- Closes one end of a worm's bore in a gearbox and holds the worm axially. Two gearboxes per robot: 24 caps a year.
- Datum: the gearbox's end face, on the worm's axis.
- Bore: 32 mm. A 7201 bearing sits in it with its outer ring 2 mm below the face.
- Only the outer ring may be touched; the inner ring and the 12 mm shaft end turn.
- Threads in the face: four M3 on a 38 mm circle, at 45°. The face is 44 mm across.
- Thrust: up to 3.2 kN outward.
- The worm's end play is set at assembly. Grease inside, rain outside.

Thrust passes from the bearing's outer ring into the cap and on to four screws: 3,200 / 4 = 800 N each, or about 160 MPa in an M3 thread.

A short spigot, 31.94 mm across, reaches into the bore. It is 1.8 mm long where the recess is 2 mm, which leaves 0.2 mm for a shim picked at assembly to take out the end play. A 26 mm pocket, 2.8 mm deep, keeps the cap off the inner ring and shaft. The land round it, less its chamfers, carries the thrust at about 18 MPa.

The flange fills the 44 mm face and is 6 mm thick; 5 mm remains behind the pocket. The shape is round throughout, so it is turned from 6061-T6, and the four 3.4 mm holes are drilled in a jig. The centre is closed and needs no seal. The joint under the flange does: bare metal on metal would let rain creep in and grease out. Once the shim is picked, the flange is therefore set on a thin film of liquid flange sealant, which also runs round the screw holes, since rain can come in past the screws; a gasket would bring the end play back.

CAD program (CadQuery, mm):

```python
"""Worm cap."""

import cadquery as cq

CLEAR = {2.5: 2.9, 3: 3.4, 4: 4.5, 5: 5.5, 6: 6.6, 8: 9}
LEAD_IN = 0.5
SLIP = 0.06
BEARINGS = {"6001": (12, 28, 8, 17.1), "6003": (17, 35, 10, 22.8), "6004": (20, 42, 12, 27), "6005": (25, 47, 12, 32), "7201": (12, 32, 10, 18.4),
            "6804": (20, 32, 7, 23.8), "6800": (10, 19, 5, 12.9), "6900": (10, 22, 6, 13.8),
            "F6903": (17, 30, 7, 21.2), "30/6": (6, 17, 9, 9.5)}  # bore, outside, width, inner ring; all are sealed, the 7201 is of angular contact, and the 30/6 has two such rows
WORM_HALF, WORM_SEAT, WORM_BOX, END_BOLT_R, WORM_SHIM = 56, 44, 44, 19, 0.2

WORM_SPIGOT = WORM_HALF - WORM_SEAT - BEARINGS["7201"][2]


def make_worm_cap():
    """A shim under its spigot, picked at assembly, takes the end play out of the worm. The flange is then set on liquid sealant."""
    spigot = cq.Workplane("XY").circle((BEARINGS["7201"][1] - SLIP) / 2).extrude(WORM_SHIM - WORM_SPIGOT)
    recess = cq.Workplane("XY", origin=(0, 0, WORM_SHIM - WORM_SPIGOT)).circle(26 / 2).extrude(1 + WORM_SPIGOT - WORM_SHIM)
    return (
        cq.Workplane("XY")
        .circle(WORM_BOX / 2)
        .extrude(6)
        .edges("%CIRCLE")
        .chamfer(LEAD_IN)
        .union(spigot)
        .cut(recess)
        .faces("<Z")
        .edges()
        .chamfer(LEAD_IN)
        .copyWorkplane(cq.Workplane("XY", origin=(0, 0, 6)))
        .polarArray(END_BOLT_R, 45, 360, 4)
        .hole(CLEAR[3])
    )


result = make_worm_cap()
```
